Design the piece that hangs a drive motor under the rear beam of a small tracked robot. Take the beam's underside as z = 0 and its end as x = 0, with x pointing outward. The beam offers M4 threads at x = -8 and -24, y = ±8.

The motor is 25 mm in diameter and lies along x, with its axis at y = 0, z = -18 and its face at x = -0.5. It has two M3 threads 17 mm apart on a horizontal line, and a 7 mm boss 2.5 mm high round the shaft. The wheel runs 25.5 mm outboard of the beam's end. It presses up with 10 N and pulls forward with 17 N, and a stall gives 0.45 N m. The track's inner edge is at x = 10. We need 40,000 a year for dry indoor use.

An angle does this job: a flange under the beam and a leg across the motor's face. I use 1.5 mm DC01 steel, pierced, bent and parted in one progressive die, then painted against rust.

The flange is 30 × 25 mm with four 4.2 mm holes. The leg is also 25 mm wide and ends in a half circle that follows the motor. Its 8 mm hole clears the boss, and two 3.2 mm holes take the face screws.

The wheel's 10 N acts about 25 mm outside the leg, so the bend carries 250 N mm. With a section modulus of 25 × 1.5² / 6 = 9.4 mm³ that is 27 MPa. The 17 N pull twists the leg: 3 × 17 × 25 / (25 × 1.5²) = 23 MPa. At stall each face screw takes 450 / 17 = 26 N. With the axis 18 mm down, the motor clears the heads of the M4 screws by more than 2 mm.

The part in OpenSCAD (millimetres):

```openscad
// Motor bracket. Here x = 0 is the leg's outer face, 1 mm outboard of the beam's end; z = 0 is the beam's underside.

$fn = 96;
eps = 0.01;

GRID = 8;
M4_CLEAR = 4.2;
M3_CLEAR = 3.2;
BEAM_TAPPED = [for (x = [-5, -3, 3, 5], y = [-1, 1]) [x * GRID, y * GRID]];
PLATE_R = 2;
BRACKET_T = 1.5;
BRACKET_W = 25;
BRACKET_L = 30;
BRACKET_X = 49;
BRACKET_DROP = 18;
BRACKET_HOLES = [for (p = BEAM_TAPPED) if (p[0] > 0) [p[0] - BRACKET_X, p[1]]];
BRACKET_EYE_AT = [4 * GRID - BRACKET_X, 0];
BRACKET_EYE_D = 8;
MOTOR_SCREWS = 17;

fold = 2 * BRACKET_T;
half = BRACKET_W / 2;

// Points on a circle about the bend's centre, from one angle to another.
function bend_arc(r, from, to, steps = 24) =
    [for (i = [0:steps])
        let (a = from + (to - from) * i / steps)
        [-fold + r * cos(a), -fold + r * sin(a)]];

// The bent sheet seen from the side, x across and z up.
module side_profile() {
    far = -BRACKET_L - eps;
    low = -BRACKET_DROP - half - eps;
    polygon(concat(
        [[far, 0]],
        bend_arc(fold, 90, 0),
        [[0, low], [-BRACKET_T, low]],
        bend_arc(BRACKET_T, 0, 90),
        [[far, -BRACKET_T]]
    ));
}

module flange_outline() {
    hull() {
        for (y = [-1, 1])
            translate([-BRACKET_L + PLATE_R, y * (half - PLATE_R)])
                circle(PLATE_R);
        translate([-fold, -half])
            square([fold + eps, BRACKET_W]);
    }
}

module flange_holes() {
    for (p = BRACKET_HOLES)
        translate(p)
            circle(d = M4_CLEAR);
    translate(BRACKET_EYE_AT)
        circle(d = BRACKET_EYE_D);
}

// The leg's sketches have y across and z up.
module leg_outline() {
    translate([0, -BRACKET_DROP]) {
        translate([-half, 0])
            square([BRACKET_W, BRACKET_DROP + eps]);
        circle(half);
    }
}

module leg_holes() {
    translate([0, -BRACKET_DROP]) {
        circle(d = BRACKET_EYE_D);
        for (y = [-1, 1])
            translate([y * MOTOR_SCREWS / 2, 0])
                circle(d = M3_CLEAR);
    }
}

module bracket() {
    difference() {
        intersection() {
            rotate([90, 0, 0])
                linear_extrude(BRACKET_W + 2, center = true)
                    side_profile();
            translate([0, 0, -BRACKET_DROP - half - 1])
                linear_extrude(BRACKET_DROP + half + 2)
                    flange_outline();
            translate([-BRACKET_L - 1, 0, 0])
                rotate([90, 0, 90])
                    linear_extrude(BRACKET_L + 2)
                        leg_outline();
        }
        translate([0, 0, -BRACKET_T - eps])
            linear_extrude(BRACKET_T + 2 * eps)
                flange_holes();
        translate([-BRACKET_T - eps, 0, 0])
            rotate([90, 0, 90])
                linear_extrude(BRACKET_T + 2 * eps)
                    leg_holes();
    }
}

bracket();
```
